Three gears in a row carry the last axis's drive along a robot's wrist. The middle one only passes the turn on. Its two neighbours have 26 teeth of module 2, are 18 mm wide, and stand 52 mm away on opposite sides. It runs on one 15 x 28 x 7 mm ball bearing on a fixed pin, and the bearing's middle is 2 mm off the middle of the neighbours' teeth.

Speed goes up to 2,975 rpm. Each mesh passes 12.9 N m at peak, both ways, so every tooth is bent to both sides. The gear room is greased and gets warm. It should be quiet and last as long as the robot; we need 400 a year.

Equal centres on both sides fix 26 teeth and Ø56 over the tips. The tooth force is 12.9 N m / 26 mm = 495 N. With 12 mm of width the root sees about 60 MPa, low even for bending both ways, so the gear can be narrower than its neighbours and stay within their teeth.

It is turned and hobbed from 16MnCr5 with stock on the flanks, then case-hardened. The bearing seat is ground, and a gear shop hones the teeth, for quiet running at 8 m/s.

With a single bearing, the tooth force must not tilt the gear. The seat is therefore 9.5 mm deep and ends at a Ø25 lip, which puts the bearing's middle exactly under the middle of the teeth. The seat is 0.03 mm larger than the outer ring and is filled with retaining compound, which holds when the gear warms up. About 9.5 mm of metal remains between seat and tooth roots.

CAD program (build123d, mm):

```python
"""Idler gear. z is its axis, and the middle of the neighbours' teeth lies at z = -81."""

import math
from typing import NamedTuple
from build123d import *

DRAFT = 1.5
BOND = 0.03  # the gap on the diameter for retaining compound, where a warm seat would let a press fit go
LEAD_IN = 0.5
DRILL_POINT = 140


def top(z, x=0, y=0):
    return Plane((x, y, z), (1, 0, 0), (0, 0, 1))


def polar(r, angle):
    return r * math.cos(math.radians(angle)), r * math.sin(math.radians(angle))


def cutter(cut):
    """The room that one cut takes out."""
    with BuildPart() as room:
        if cut.length:
            with BuildSketch(Plane.XY.offset(-cut.depth)):
                if cut.kind == "keyway":
                    SlotOverall(cut.length, cut.d, rotation=90)
                else:
                    RectangleRounded(cut.d, cut.length, cut.corner) if cut.corner else Rectangle(cut.d, cut.length)
            extrude(amount=cut.depth + cut.above)
        else:
            r, inner = cut.d / 2, cut.core / 2 * (cut.kind == "spigot")
            point = 1 / math.tan(math.radians(DRILL_POINT / 2))
            outline = {
                "tap": [(r, cut.above), (r, -cut.depth), (cut.core / 2, -cut.depth), (cut.core / 2, -cut.drilled), (0, -cut.drilled - point * cut.core / 2)],
                "drill": [(r, cut.above), (r, -cut.depth), (0, -cut.depth - point * r)],
                "ream": [(r, cut.above), (r, -cut.depth), (r - 0.15, -cut.depth), (r - 0.15, -cut.depth - 1), (0, -cut.depth - 1 - point * r)],
                "seat": [(r + LEAD_IN, 0), (r, -LEAD_IN), (r, -cut.depth), (0, -cut.depth)],
            }.get(cut.kind, [(r, cut.above), (r, -cut.depth), (inner, -cut.depth)])
            with BuildSketch(Plane.XZ):
                Polygon(*outline[::-1], (inner, cut.above), align=None)
            revolve(axis=Axis.Z)
    return room.part


def machine(table):
    """Takes a machining table's cuts out of the part that is being built."""
    for cut in table:
        room = cutter(cut)
        add([room.moved(place) for place in cut.places], mode=Mode.SUBTRACT)


def outline_of(face, points):
    """A closed sketch through (x, y) or (x, y, corner radius)."""
    with BuildSketch(face) as sketch:
        flat = [p[:2] for p in points]
        turning = sum(a[0] * b[1] - b[0] * a[1] for a, b in zip(flat, flat[1:] + flat[:1]))
        Polygon(*(flat if turning > 0 else flat[::-1]), align=None)
        for p in points:
            if len(p) > 2:
                fillet(sketch.vertices().sort_by_distance((*p[:2], 0))[0], p[2])
    return sketch.sketch


def block(sketch, height, edge=0, draft=DRAFT):
    """A sketch drawn up with draft, its far edge rounded."""
    face = sketch.face() if height > 0 else -sketch.face()
    with BuildPart() as solid:
        extrude(face, amount=abs(height), taper=draft)
        if edge:
            fillet(solid.faces().sort_by(Axis((0, 0, 0), face.normal_at()))[-1].edges(), edge)
    return solid.part


def box_of(face, w, h, corner=0):
    with BuildSketch(face) as sketch:
        RectangleRounded(w, h, corner) if corner else Rectangle(w, h)
    return sketch.sketch


def spun(face, points):
    """A body of revolution about a face's normal, through (radius, height) or (radius, height, corner radius)."""
    with BuildPart() as solid:
        revolve(outline_of(Plane(face.origin, face.x_dir, -face.y_dir), points), Axis(face.origin, face.z_dir))
    return solid.part


GEAR_FLOOR = 66
SPUR_MODULE = 2
SPUR_TEETH = 26
CARTRIDGE_FLANGE_H = 5


class Turned(NamedTuple):
    """The outside and the bore as (radius, height), both rising; grooves as (diameter, from, to)."""

    outside: list
    bore: list = []
    grooves: list = []

    def section(self):
        """The half section, anticlockwise, with a lead-in on each square outside corner."""
        bore = self.bore or [(0, self.outside[0][1]), (0, self.outside[-1][1])]
        loop = [Vector(p) for p in self.outside + bore[::-1]]
        loop = [p for p, following in zip(loop, loop[1:] + loop[:1]) if (following - p).length > 1e-6]
        section = []
        for before, p, after in zip(loop[-1:] + loop, loop, loop[1:] + loop[:1]):
            come, go = (p - before).normalized(), (after - p).normalized()
            square = come.cross(go).Z > 0.999 and come.X * come.Y == 0
            if p.X and square and min((p - before).length, (after - p).length) > 1.5 * LEAD_IN:
                section += [p - come * LEAD_IN, p + go * LEAD_IN]
            else:
                section.append(p)
        return [(round(p.X, 4), round(p.Y, 4)) for p in section]


def stepped(start, *steps):
    """A contour from `start`, in which each (diameter, height) runs on to that height."""
    heights = [start] + [to for _, to in steps]
    return [(d / 2, z) for (d, to), since in zip(steps, heights) for z in (since, to)]


def turn(shape):
    """Adds a turned shape to the part that is being built."""
    add(spun(top(0), shape.section()))
    for d, low, high in shape.grooves:
        add(ring(d, d + 20, low, high), mode=Mode.SUBTRACT)


def ring(inner, outer, low, high):
    return spun(top(0), stepped(low, (outer, high)) + stepped(high, (inner, low)))


class Key(NamedTuple):  # DIN 6885 A
    width: float
    height: float
    length: float
    in_shaft: float
    in_hub: float


SMALL_BEARING = (15, 28, 7)
SHIM_T = 1  # DIN 988; lies between each neighbouring gear and its bearing


def broach(key, bore, low, high):
    """Takes a hub's keyway out of the part that is being built."""
    add(block(box_of(top(low, (bore / 2 + key.in_hub) / 2), bore / 2 + key.in_hub, key.width), high - low, draft=0), mode=Mode.SUBTRACT)


PRESSURE_ANGLE, BACKLASH = 20, 0.05  # backlash of each gear, in modules


class Gear(NamedTuple):
    module: float
    teeth: int
    low: float
    high: float
    blank: Turned
    bore: float
    key: Key = None
    cuts: list = []


def tip_d(module, teeth):
    return module * (teeth + 2)


def gap_flank(module, teeth):
    """Root, foot, middle and tip of one flank of a gap that lies on +x."""
    pitch, alpha = module * teeth / 2, math.radians(PRESSURE_ANGLE)
    base, root, tip = pitch * math.cos(alpha), pitch - 1.25 * module, pitch + 1.05 * module

    def half_gap(r):
        pressure = math.acos(min(1, base / r))
        return math.degrees((math.pi / 2 + BACKLASH) / teeth + math.tan(pressure) - pressure - math.tan(alpha) + alpha)

    foot = max(root + 0.35 * module, base)
    return [polar(root, half_gap(foot) - math.degrees(0.36 * module / root)), *(polar(r, half_gap(r)) for r in (foot, (foot + tip) / 2, tip))]


def gap_of(face, module, teeth):
    upper = gap_flank(module, teeth)
    lower = [(x, -y) for x, y in upper]
    with BuildSketch(face) as gap:
        with BuildLine():
            for root, *flank in (upper, lower):
                curve = ThreePointArc(*flank)
                TangentArc(flank[0], root, tangent=-(curve % 0))
            Line(upper[0], lower[0])
            Polyline(upper[-1], (upper[-1][0] + module, 0), lower[-1])
        make_face()
    return gap.sketch


SMALL_SEAT_D = SMALL_BEARING[1] + BOND
SPUR_SEAT = GEAR_FLOOR + CARTRIDGE_FLANGE_H
IDLER_W = 12
SPUR_HIGH = -SPUR_SEAT - SHIM_T
IDLER_HIGH = SPUR_HIGH - 1
IDLER_LOW, IDLER_SEAT = IDLER_HIGH - IDLER_W, IDLER_HIGH - 2.5
IDLER = Gear(SPUR_MODULE, SPUR_TEETH, IDLER_LOW, IDLER_HIGH, Turned(stepped(IDLER_LOW, (tip_d(SPUR_MODULE, SPUR_TEETH), IDLER_HIGH)), stepped(IDLER_LOW, (SMALL_SEAT_D, IDLER_SEAT), (25, IDLER_HIGH))), SMALL_SEAT_D)
gear = IDLER

with BuildPart() as piece:
    turn(gear.blank)
    with BuildSketch(top(gear.low - 1)):
        with PolarLocations(0, gear.teeth, 180 / gear.teeth):
            add(gap_of(Plane.XY, gear.module, gear.teeth))
    extrude(amount=gear.high - gear.low + 2, mode=Mode.SUBTRACT)
    if gear.key:
        broach(gear.key, gear.bore, gear.blank.bore[0][1], gear.blank.bore[-1][1])
    machine(gear.cuts)

result = piece.part
```
